Swung in a 25 mm circle at up to 400 rpm, this part carries a sliding tray of 850 x 470 mm that weighs 23.6 kg with its flasks; 600 are needed a year. From its middle, three hubs with 84 mm flanges hang below at (0, 0) and (±280, -178), the outer two on rubber mounts, each with three M6 threads evenly spaced on a 71 mm circle, and at each a crank's end screw with a 24 mm washer must come out upward through a hole closed by a 44 mm plug. The tray runs 1 mm above on glide tapes between side guides, which are screwed on from below at (±405, ±150) and whose bends begin at x = ±421; rear stops at (±275 and ±325, 212), blocks for front hooks at (±165, -160 and -190) and spring seats at (±183, -145) are also held from below. A counterweight swings 9 mm underneath, and spills and 70% ethanol reach it.

Whatever this plate weighs is swung too: at 400 rpm each kilogram pulls 41.9² x 0.0125 = 22 N. Aluminium 6061-T6, 6 mm thick, makes it 6.1 kg, where steel would be 17.8 kg.

It is flat, 840 x 450 mm, and so ends just inside the guides' bends. It is laser-cut, drilled and powder-coated against spills.

The rear half has no support beyond the middle hub. Half the load, 116 N, acts about 75 mm behind that hub's flange. If only a strip as wide as the flange bore it, the stress at rest would be 8,700 / 504 = 17 MPa.

The hub screws are countersunk, because the tray passes 1 mm above. The 6 mm thickness takes their 3.45 mm deep heads. It also gives the M5 screws of guides, stops and blocks a full diameter of thread from below, so no nuts stand in the tray's way. Eyes of 44 mm over the hubs let the end screws out and take the plugs.

The model, in CadQuery:

```python
"""Table."""

from math import cos, radians, sin
import cadquery as cq

SINK_D = 13.5  # countersink for ISO 10642 M6
AXIS_Y = 283
CRANKS = [(0, AXIS_Y), (-280, 105), (280, 105)]
HOUSING_PCD = 71
TABLE = (840, 450)
TABLE_T = 6
TABLE_EYE = 44
CONE_X = 300
GUIDE_SCREWS = [(405, y) for y in (-150, 150)]
CONE_SCREWS = [(x, 212) for x in (-25, 25)]
STOP_X = 183
STOP_W = 15
STOP_PIVOT = (-175, -10)
STOP_BLOCK = (20, 46, 20)
BLOCK_X = STOP_X - (STOP_W + 1 + STOP_BLOCK[0]) / 2
BLOCK_SCREWS = [(0, y) for y in (-15, 15)]
SPRING_Y = -145


def polar(r, angle, about=(0, 0)):
    return (about[0] + r * cos(radians(angle)), about[1] + r * sin(radians(angle)))


BOTH = (-1, 1)


def mirrored(points):
    return [(s * x, y) for s in BOTH for x, y in points]


def bolt_circle(d, at=(0, 0)):
    return [polar(d / 2, a, at) for a in (90, 210, 330)]


GUIDE_HOLES = mirrored(GUIDE_SCREWS + [(CONE_X + x, y) for x, y in CONE_SCREWS])
BLOCK_HOLES = mirrored([(BLOCK_X, STOP_PIVOT[0] + y) for _, y in BLOCK_SCREWS])
SPRING_HOLES = mirrored([(STOP_X, SPRING_Y)])
HUBS = [(x, y - AXIS_Y) for x, y in CRANKS]

result = (
    cq.Workplane("XY")
    .box(*TABLE, TABLE_T, centered=(True, True, False))
    .edges("|Z")
    .fillet(10)
    .faces(">Z")
    .workplane(origin=(0, 0, 0))
    .pushPoints(HUBS)
    .hole(TABLE_EYE)
    .pushPoints(GUIDE_HOLES + BLOCK_HOLES)
    .hole(5)
    .pushPoints(SPRING_HOLES)
    .hole(4)
    .pushPoints([q for at in HUBS for q in bolt_circle(HOUSING_PCD, at)])
    .cskHole(6.6, SINK_D, 90)
)
```
